A stirred tank for warm epoxy is a stainless tube, 140 mm outside with a 2 mm wall, and this part closes its lower end. From that end, an outlet boss has a 56 mm collar whose upper face lies 64 mm down; a 35.8 mm spigot rises from it through this part. The whole tank stands on that boss. Inside, an anchor stirrer sweeps a 60 mm radius about the centre of the tube's end and stops 54 mm down. The filler must not collect in corners. The tank sees vacuum, 2.75 bar and 60 °C, and a 200 N push on its motor puts about 140 N m on the joint with the collar. Quantity: 120 a year.

A hemisphere follows the stirrer: with 66 mm inside radius it stays 6 mm from the blades, and only at the rim opens to the tube's 8 mm, so the bowl has no dead corner. Below, it ends in a flat about 57 mm across outside, which seats the 56 mm collar for welding. A 36 mm hole takes the spigot.

Pressure is small; the push sets the thickness. Spread round the collar, 140 N m make a peak of 140,000 / (π × 28²) = 57 N per mm of edge, and the shallow dome there has to bend. A thicker dome also draws more bending to itself, as the root of its thickness, so at 4 mm the bending stress is 1 / 2^1.5, about a third, of what the tube's own 2 mm would give.

I spin it from a round 304 blank over a mandrel. At 120 a year a mandrel pays where a pair of press tools would not. The rim is trimmed flush with the tube outside. Inside, the thicker wall alone would leave a flat 2 mm ledge all round, 66 mm radius against the tube's 68 mm, where filler can settle: a corner that the brief forbids. So the rim has an inside taper, turned when it is trimmed: from the tube's 68 mm inside radius at the top, running out into the bowl 8 mm down. It stands only 17° from upright, so no shelf is left, and the weld joins two edges of 2 mm.

The model, in CadQuery:

```python
"""Tank bottom. From the centre of its sphere."""

import math

import cadquery as cq

TANK_D = 140
TANK_T = 2
DOME_Z = 68
COLLAR_H = 4
BOTTOM_T = 4
RIM_TAPER = (2.5, 8)  # how far it leans in from the tube's bore, and its depth

hole_r = 36 / 2
outer_r = TANK_D / 2
inner_r = outer_r - BOTTOM_T
bore_r = outer_r - TANK_T
outer_z = -(DOME_Z - COLLAR_H)
inner_z = outer_z + BOTTOM_T

# where the taper runs into the inner sphere
lean = RIM_TAPER[0] / RIM_TAPER[1]
a = 1 + lean**2
b = 2 * lean * bore_r
c = bore_r**2 - inner_r**2
taper_z = (-b + math.sqrt(b**2 - 4 * a * c)) / (2 * a)
taper_r = bore_r + lean * taper_z

diagonal = math.sqrt(0.5)

bottom = (
    cq.Workplane("XZ")
    .moveTo(hole_r, outer_z)
    .lineTo(math.sqrt(outer_r**2 - outer_z**2), outer_z)
    .threePointArc((outer_r * diagonal, -outer_r * diagonal), (outer_r, 0))
    # without this taper the thicker wall leaves a ledge under the tube
    .lineTo(bore_r, 0)
    .lineTo(taper_r, taper_z)
    .threePointArc(
        (inner_r * diagonal, -inner_r * diagonal),
        (math.sqrt(inner_r**2 - inner_z**2), inner_z),
    )
    .lineTo(hole_r, inner_z)
    .close()
    .revolve(360, (0, 0), (0, 1))
)

result = bottom
```
